A sprayer's boom hangs on links that two hoops join together. One actuator lifts them all by pushing midway between the hoops. Please design the member that bridges the hoops and takes this push.

Put the origin at the actuator's upper pin, with x along the links and z square to them. The hoops' top tubes are S355, 40 x 40 with wall 5 and corner radius 8. Their centres are at z = 63 and their facing sides at x = ±95. A lug for the pin, 12 thick and 150 long, hangs from your part with its top edge at z = 43.

The push is at most 8 kN. It leans from 9° off square, with the boom low, to 41° with the boom high, always toward the boom. The assembly is welded and coated, and lives outdoors in spray. Output is 20 robots a year, one piece in each.

The bridge spans 190 and carries the push in bending, with an extra moment because the pin lies 63 below its centre.

The worst case is the boom at the top, where 8 kN at 41° splits into 6.0 kN square to the links and 5.3 kN along them. Bending is then 6.0 x 190 / 4 + 5.3 x 63 / 2 = 452 N m. Square tube 40 x 40 x 3 has a modulus of 4,660 mm³, so it sees 97 MPa.

I choose S355 because the lug's weld also bends the tube's 3 mm lower wall locally, and that needs the reserve.

At 40 high and centred on the hoops, the tube's underside falls at z = 43, where the lug begins. Its top and bottom lie flush with the hoop tubes, so the welds there fill the rounded corners. The piece is sawn square to 190; it needs no holes and no tooling.

CAD program (OpenSCAD, mm):

```openscad
// Hoop tie. The origin is the middle of its end nearer the boom, so the actuator's pin lies at x = 95, z = -63.
// HOOP_X holds the hoops' centres along the links, counted from the links' pivot on the robot's body.

$fn = 96;

BOOM_TUBE = [40, 40, 3, 6];
BAR = BOOM_TUBE[0];
HOOP_X = [-225, -455];

eps = 0.1;

module rounded_rectangle(width, height, radius) {
    offset(r = radius)
        square([width - 2 * radius, height - 2 * radius], center = true);
}

// Box section along x from 0 to length.
module tube(stock, length) {
    width = stock[0];
    height = stock[1];
    wall = stock[2];
    radius = stock[3];
    rotate([90, 0, 90])
        difference() {
            linear_extrude(length)
                rounded_rectangle(width, height, radius);
            translate([0, 0, -eps])
                linear_extrude(length + 2 * eps)
                    rounded_rectangle(width - 2 * wall, height - 2 * wall, radius - wall);
        }
}

module hoop_tie() {
    tube(BOOM_TUBE, HOOP_X[0] - HOOP_X[1] - BAR);
}

hoop_tie();
```
